- Closes the service opening in the back of a robot's torso, and carries its rear controls and fan.
- Datum: torso's middle x = 0, ground z = 0.
- Opening: 170 wide, up to z = 246. Below, another sheet's lip fills the same face up to z = 90.
- M3 threads in the torso at x = ±91, z = 98.5, 175.5 and 252.5.
- To be fitted, where their leads reach: a 16 mm emergency stop at (50, 224), an 8 mm charging jack at (62, 146), a snap-in switch 19 x 12.7 for thin sheet at (62, 118), and a fan 60 x 60 x 15 with holes 50 apart at (-45, 208).
- The fan blows outward; its blades sweep a ring from 26 to 56 mm across. No finger may reach them.
- Dusty rooms. It comes off for service.

Everything here is a hole in a flat face, so the cover is one flat laser-cut sheet: 1.5 mm 5052, thin enough for the switch's catches, then tumbled and powder-coated.

It measures 196 x 169 with 6 mm corners. That laps the opening by 13 mm on each side and 14 at the top, and takes in all six screws. The lower edge is at z = 91, 1 mm above the neighbour's lip.

For the air I cut nine slots, 4 wide and 6 apart, with lengths from 28 to 56 that follow the fan's circle, and left a 3 mm spine down their middle. Together they open about 1,480 mm², but 300 of that lies over the fan's hub. The other 1,180 stand against 1,930 in the fan's own ring, so the sheet covers more than a third of it. The bars between the slots are only 2 mm wide, and a fingertip could spread them over the full length; the spine halves their span.

The slots' width keeps fingers off the blades: ISO 13857 asks for 10 mm behind a 5 mm slot, but only 2 behind one of 4. The sheet alone sets the blades 1.5 mm behind its face, so a 0.8 mm washer goes between cover and fan at each fan screw, which gives 2.3. The gap that the washers leave round the fan's frame, about 190 mm² in all, lets some air slip back inside.

The holes follow the bought parts: 16.2 for the stop, 8.2 for the jack, 19.2 x 12.9 for the switch and four of 4.5 for the fan.

CAD program (CadQuery, mm):

```python
"""Rear cover."""

import math
import cadquery as cq

SIDES = (-1, 1)
THIN = 1.5
CLEAR = {2: 2.4, 2.5: 2.9, 3: 3.4, 4: 4.5, 5: 5.5}  # ISO 273 medium clearance holes
TORSO_D = 190
DOOR = (196, 169)
DOOR_Z = 175.5
DOOR_SCREW = (91, 77)
STOP_AT, SWITCH_AT, JACK_AT, FAN_AT = (50, 224), (62, 118), (62, 146), (-45, 208)
FAN = (60, 15)
FAN_HOLES = 50


def corners(size, centre=(0, 0)):
    return [(centre[0] + a * size[0] / 2, centre[1] + b * size[1] / 2) for a in SIDES for b in SIDES]


FAN_SCREWS = corners((FAN_HOLES, FAN_HOLES), FAN_AT)
DOOR_SCREWS = [(s * DOOR_SCREW[0], DOOR_Z + k * DOOR_SCREW[1]) for s in SIDES for k in (-1, 0, 1)]


def across(y):
    """The plane y = constant, with the robot's x and z as its own x and y; it faces forward."""
    return cq.Workplane("XZ", origin=(0, y, 0))


def make_rear_cover():
    door = (
        across(TORSO_D + THIN)
        .pushPoints([(0, DOOR_Z)])
        .rect(*DOOR)
        .extrude(THIN)
        .edges("|Y")
        .fillet(6)
    )
    door = door.pushPoints(DOOR_SCREWS).circle(CLEAR[3] / 2).cutBlind(THIN)
    door = door.pushPoints([STOP_AT]).circle(16.2 / 2).cutBlind(THIN)  # IEC 60947-5-1 16 mm operator
    door = door.pushPoints([JACK_AT]).circle(8.2 / 2).cutBlind(THIN)
    door = door.pushPoints([SWITCH_AT]).rect(19.2, 12.9).cutBlind(THIN)
    door = door.pushPoints(FAN_SCREWS).circle(CLEAR[4] / 2).cutBlind(THIN)
    for z in range(-24, 25, 6):
        length = 2 * round(math.sqrt((FAN[0] / 2 - 2) ** 2 - z ** 2))
        door = door.pushPoints([(FAN_AT[0], FAN_AT[1] + z)]).slot2D(length, 4).cutBlind(THIN)  # finger-safe with the fan on 0.8 mm washers
    return door.pushPoints([FAN_AT]).rect(3, 54).extrude(THIN)  # the spine, which halves the span of the bars


result = make_rear_cover()
```
